- Screens the near side of an overhead beam for about 0.75 m from its left end, from the top edge to just below the bottom edge.
- Datum: the beam's left end, top face and near side. The beam is 100 mm high.
- Fixing points: M6 threads in the top face, 195, 475 and 755 mm from the end and 40 mm in from the side.
- A hanger bar 20 mm thick lies across the top from 35 to 155 mm and sticks out past the side.
- A tray's leg and screw head stand 9 mm off the side.
- A moving cable chain passes 24 mm outside the side, its top 19 mm below the beam's underside. At that height its loop turns in under the beam, and so crosses below the screened side.
- Carries only itself. Indoors.
- 300 a year.

One bend is enough: a side face 137 mm high and a top flange 70 mm wide that reaches over the three threads. I laser-cut it from 3 mm S235, 783 mm long, and bend it to a 3 mm inside radius.

The side's position is squeezed from both directions. Its inner face stands 12 mm off the beam, 3 mm clear of the screw head. Its outer face is at 15 mm, 9 mm inside the moving chain. The lower edge ends 16 mm below the beam, 3 mm above the chain's top, so that the chain's loop passes under it.

The first 165 mm lose the flange and the top of the side down to 4 mm below the beam's top, so the hanger bar passes with 10 mm to spare at its inner edge. The flange rests on spacers 18 mm high. The cover is painted after bending.

The model, in CadQuery:

```python
"""Beam cover, drawn in its place: the beam's left end is at x = -1425, its near side at y = -200 and its top face at z = 194."""

import cadquery as cq

CLEARANCE = {3: 3.4, 4: 4.5, 5: 5.5, 6: 6.6, 8: 9, 10: 11, 12: 13.5, 16: 17.5, 20: 22}  # ISO 273 medium

BEAM_ENDS = (-1425, 1135)
BEAM_TOP = 194
HANGERS, HANGER_BAR = (-1330, 1040), (120, 560, 20)
BEAM_COVER_END, BEAM_COVER_FACE, BEAM_COVER_LEVELS, BEAM_COVER_SHEET = -642, -215, (78, 215), 3
BEAM_COVER_NOTCH = (HANGERS[0] + HANGER_BAR[0] / 2 + 10, BEAM_TOP - 4)  # under the hanger bar
BEAM_COVER_FLANGE = -145
BEAM_COVER_TAPS = [(x, -160) for x in range(-1230, BEAM_COVER_END, 280)]


t, face, (low, top) = BEAM_COVER_SHEET, BEAM_COVER_FACE, BEAM_COVER_LEVELS

angle = (
    cq.Workplane("YZ", origin=(BEAM_ENDS[0], 0, 0))
    .moveTo(face, low)
    .lineTo(face, top - 2 * t)
    .tangentArcPoint((face + 2 * t, top), relative=False)
    .lineTo(BEAM_COVER_FLANGE, top)
    .lineTo(BEAM_COVER_FLANGE, top - t)
    .lineTo(face + 2 * t, top - t)
    .tangentArcPoint((face + t, top - 2 * t), relative=False)
    .lineTo(face + t, low)
    .close()
    .extrude(BEAM_COVER_END - BEAM_ENDS[0])
)

notch = (
    cq.Workplane("XY")
    .box(BEAM_COVER_NOTCH[0] - BEAM_ENDS[0], -face, top - BEAM_COVER_NOTCH[1], centered=False)
    .translate((BEAM_ENDS[0], face, BEAM_COVER_NOTCH[1]))
)

cover = (
    angle.cut(notch)
    .copyWorkplane(cq.Workplane("XY", origin=(0, 0, top)))
    .pushPoints(BEAM_COVER_TAPS)
    .hole(CLEARANCE[6], t)
)

result = cover
```
